The front half of a field rover's electronics box stands on a welded tube frame. This part is its floor and side walls. Two are needed a year.

Datum: centre line, front edge of the box, top of the frame; y runs rearward.

- Outside width 600; rear edge at y = 328, where a sealed seam follows.
- An aluminium front wall, 1.5 thick with a 22 deep top flange, closes the front.
- The lid's sealing land lies 130 up. Its M4 screws are at x ±286, y 109, 205 and 300.
- M5 frame screws from below: (±170, 12.5), (±287.5, 300).
- An open well, |x| < 53.5, runs from the front to y = 138.5. A wall 1.5 thick stands on the floor along its rear edge.
- Twelve 16 mm cable sockets: y 150, x ±45 to ±245 in steps of 40. Their nuts, 20 across flats, go on from above.
- M4 for drivers: x ±89 and ±211 at y 57; x ±154 and ±246 at y 250.
- M3 board posts: x 12 and 132 at y 200 and 280; x −125 and −25 at y 205 and 275.
- Dust, showers and jolts; contents under 2 kg.

The box needs a flat floor full of accurately placed holes, two walls and a land for the lid. One laser-cut blank gives all of them with four folds, and two a year justify no tooling. 5052 folds at a 1.5 mm inside radius in 1.5 mm sheet, and it welds well to the front wall.

The side walls rise to 130 mm and turn inward as lips 22 mm wide, which stiffen the long edges and carry the gasket. The lips begin 22.5 mm behind the front, so that the front wall's own flange fills the corner with a 0.5 mm gap for welding.

The floor is notched for the well from the front edge. Holes are sized for clinch nuts and standoffs: 6.4 mm for M5, 5.4 mm for M4 and 4.2 mm for M3. Each screw then goes in from one side, with no loose nut under the floor. The sockets get 16.3 mm holes, in a row at y = 155. At the brief's y = 150 the two at x = ±45 couldn't be fastened: their centres would lie 10 mm from the wall behind the well, and their nuts need 11.6 mm to turn. At y = 155 they have 15 mm, which leaves 3.4 mm for the wall of a box spanner. The row thus lies 5 mm behind the place that the brief gives it, and the lead engineer has to accept that before the blank is cut.

CAD program (build123d, mm):

```python
"""Front tub. The origin lies 200 mm behind the front edge of the box, so y here is the brief's y less 200."""

from math import acos, sin, tan
from build123d import *

X, Y, Z = Vector(1, 0, 0), Vector(0, 1, 0), Vector(0, 0, 1)
SIDES = (1, -1)  # left, right
CLINCH_HOLE = {3: 4.2, 4: 5.4, 5: 6.4}
TUBE = 25
BOX_W, BOX_FRONT, BOX_SEAM, BOX_REAR = 600, -200, 128, 345
RAIL_X = (BOX_W - TUBE) / 2
FRONT_TUBE_Y, REAR_TUBE_Y = BOX_FRONT + TUBE / 2, BOX_REAR - TUBE / 2
FRONT_FIX_X, SIDE_FIX_Y, REAR_FIX_X = 170, (100, 160), 150
SHEET = 1.5
BEND_R = 1.5
BOX_H = 130
LIP = 22
CORNER_GAP = 0.5
FOLD = SHEET + BEND_R
WELL_W = 110
WELL_BACK = -60
WELL_X, WELL_Y = WELL_W / 2 - SHEET, WELL_BACK - SHEET  # the faces that line the arm's well
LID_SCREW_IN = 14
LID_END = BOX_SEAM - 18
LIP_X, FRONT_LIP_Y, RAIL_SCREW_Y = BOX_W / 2 - LID_SCREW_IN, BOX_FRONT + LID_SCREW_IN, LID_END - 10
SIDE_SCREWS = [(s * LIP_X, FRONT_LIP_Y + (RAIL_SCREW_Y - FRONT_LIP_Y) * k / 3) for s in SIDES for k in (1, 2, 3)]  # 95 apart along each side
SOCKET_D = 16
SOCKET_ROW_Y, SOCKET_ROW_FROM, SOCKET_PITCH = -45, 45, 40  # under the floor, with 21 between the rings and 20.5 to the nearest tube; 15 behind the well's wall, so that the nuts can turn
SOCKET_ROWS = [("roll", "gripper", "hand camera", "left front", "left rear", "left steering"), ("base", "shoulder", "wrist", "right steering", "right front", "right rear")]
FLOOR_SOCKETS = {name: (s * (SOCKET_ROW_FROM + k * SOCKET_PITCH), SOCKET_ROW_Y) for s, row in zip(SIDES, SOCKET_ROWS) for k, name in enumerate(row)}
UNITS = {"Arm driver": (110, 70, 26, [(150, -143), (-150, -143)]), "Wheel driver": (80, 65, 26, [(200, 50), (-200, 50)]),
         "Computer": (110, 100, 45, [(-205, 195)]), "Radio": (110, 50, 25, [(-205, 285)]),
         "Converter": (70, 50, 30, [(210, 170)]), "Contactor": (50, 50, 55, [(225, 235)]), "Main fuse": (60, 26, 22, [(215, 279)]), "Tap fuses": (28, 40, 22, [(159, 240)]),
         "Precharge relay": (26, 26, 26, [(135, 156)]), "Precharge resistor": (50, 20, 14, [(68, 156)]), "Charge fuse": (30, 20, 14, [(180, 308)])}
EAR = 6
UNIT_SCREWS = [(x + s * (length / 2 + EAR), y) for length, _, _, places in UNITS.values() for x, y in places for s in SIDES]
BATTERY = (210, 120, 75)
BATTERY_Y = 235
CLAMP_SCREWS = [(s * (BATTERY[0] / 2 + 15), y) for s in SIDES for y in (-22, 22)]
BOARD_EDGE = 5
POWER_BOARD, POWER_AT, CONTROL_BOARD, CONTROL_AT = (130, 90), (72, 40), (110, 80), (-75, 40)


def on(point, z=Z, x=None):
    """A place with its z, and its x if that matters, along the given ways."""
    z = Vector(z).normalized()
    return Location(Plane(Vector(point), x_dir=x or (Y if abs(z.X) > 0.9 else X - z * z.X), z_dir=z))


def rounded(corners):
    """A face through corners (x, y) or (x, y, radius)."""
    points, ends = [Vector(*c[:2]) for c in corners], []
    for k, (here, corner) in enumerate(zip(points, corners)):
        a, b = (points[k - 1] - here).normalized(), (points[(k + 1) % len(points)] - here).normalized()
        r, half = corner[2] if len(corner) > 2 else 0, acos(max(-1, min(1, a.dot(b)))) / 2
        ends.append([here + a * (r / tan(half)), here + (a + b).normalized() * (r / sin(half) - r), here + b * (r / tan(half))] if r else [here])
    return traced(ends)


def traced(ends):
    edges = []
    for here, after in zip(ends, ends[1:] + ends[:1]):
        edges += [Edge.make_three_point_arc(*here)] if len(here) == 3 else []
        edges += [Edge.make_line(here[-1], after[0])] if (here[-1] - after[0]).length > 1e-6 else []
    face = Face(Wire(edges))
    return face if face.normal_at().Z > 0 else -face


def strip(path, t=SHEET, r=BEND_R):
    """The section of a bent sheet that lies to the left of path."""
    points = [Vector(*p) for p in path]
    lefts = [Z.cross(b - a).normalized() for a, b in zip(points, points[1:])]
    near, far = [], []
    for point, a, b in zip(points, lefts[:1] + lefts, lefts + lefts[-1:]):
        turn, other = a.cross(b).Z, point + (a + b) * (t / (1 + a.dot(b)))
        radii = (0, 0) if abs(turn) < 1e-9 else (r + t, r) if turn > 0 else (r, r + t)
        near.append((point.X, point.Y, radii[0]))
        far.append((other.X, other.Y, radii[1]))
    return rounded(near + far[::-1])


def hole(at, along, d, depth, **more):
    return {"at": Vector(at), "along": Vector(along), "d": d, "depth": depth, "through": True, **more}


def drill(holes):
    """Cuts the holes in the piece that is being built. Under a blind thread the drill goes three pitches on."""
    for h in holes:
        r, depth = h["d"] / 2, h["depth"]
        mouth = [(h["countersink"] / 2, 0), (r, h["countersink"] / 2 - r)] if "countersink" in h else [(r, 0)]
        core, under = (r - h["pitch"] / 2, depth + 3 * h["pitch"]) if "tap" in h else (r, depth)
        floor = [(0, depth)] if h["through"] else [(core, depth), (core, under)] * ("tap" in h) + [(0, under + 0.6 * core)]
        place = on(h["at"], h["along"])
        revolve(place * (Plane.XZ * rounded([(0, 0), *mouth, (r, depth), *floor])), Axis(h["at"], h["along"]), mode=Mode.SUBTRACT)


def punch(points, d):
    """Round holes in the sketch that is being drawn."""
    with Locations(*points):
        Circle(d / 2, mode=Mode.SUBTRACT)


def block(x, y, z, mode=Mode.ADD):
    with Locations((x[0], y[0], z[0])):
        Box(x[1] - x[0], y[1] - y[0], z[1] - z[0], align=Align.MIN, mode=mode)


FLAT_X = BOX_W / 2 - FOLD
TUB_SCREWS = [(s * x, y) for x, y in ((FRONT_FIX_X, FRONT_TUBE_Y), (RAIL_X, SIDE_FIX_Y[0]), (RAIL_X, SIDE_FIX_Y[1]), (REAR_FIX_X, REAR_TUBE_Y)) for s in SIDES]
BATTERY_SCREWS = [(x, BATTERY_Y + y) for x, y in CLAMP_SCREWS]
SOCKET_HOLE = SOCKET_D + 0.3
NOSE = BOX_FRONT + SHEET
LIP_START = BOX_FRONT + LIP + CORNER_GAP
WALL_H, UNDER_LIP = BOX_H - FOLD, BOX_H - SHEET  # where a wall's bend begins, and how high it goes where another piece lies on it


def board_holes(size):
    return [(s * (size[0] / 2 - BOARD_EDGE), t * (size[1] / 2 - BOARD_EDGE)) for s in SIDES for t in SIDES]


STANDOFFS = [(at[0] + x, at[1] + y) for size, at in ((POWER_BOARD, POWER_AT), (CONTROL_BOARD, CONTROL_AT)) for x, y in board_holes(size)]
FLOOR_HOLES = [(x, y, d) for places, d in ((TUB_SCREWS, CLINCH_HOLE[5]), (UNIT_SCREWS + BATTERY_SCREWS, CLINCH_HOLE[4]), (STANDOFFS, CLINCH_HOLE[3]), (FLOOR_SOCKETS.values(), SOCKET_HOLE)) for x, y in places]


def mirrored(half):
    """The face through corners on the left and their like on the right."""
    return rounded(half + [(-x, *rest) for x, *rest in half[::-1]])


def floor_sketch(start, end):
    """The arm's well has no floor: it drains, and cables come up through it."""
    with BuildSketch() as floor:
        add(mirrored([(WELL_X, WELL_Y), (WELL_X, start)] * (start < WELL_Y) + [(FLAT_X, start), (FLAT_X, end)]))
        for x, y, d in FLOOR_HOLES:
            if start < y < end:
                punch([(x, y)], d)
    return floor.sketch


side = BOX_W / 2
with BuildPart() as tub:
    extrude(Plane.XZ.offset(-BOX_SEAM) * strip([(FLAT_X, 0), (side, 0), (side, BOX_H), (side - LIP, BOX_H)]), BOX_SEAM - LIP_START)
    extrude(Plane.XZ.offset(-BOX_SEAM) * strip([(FLAT_X, 0), (side, 0), (side, WALL_H)]), BOX_SEAM - NOSE)
    block((side - SHEET, side), (BOX_FRONT + FOLD, BOX_FRONT + LIP), (WALL_H, UNDER_LIP))
    mirror(about=Plane.YZ)
    extrude(floor_sketch(NOSE, BOX_SEAM), SHEET)
    drill(hole((x, y, BOX_H), -Z, CLINCH_HOLE[4], SHEET) for x, y in SIDE_SCREWS)

result = tub.part
```
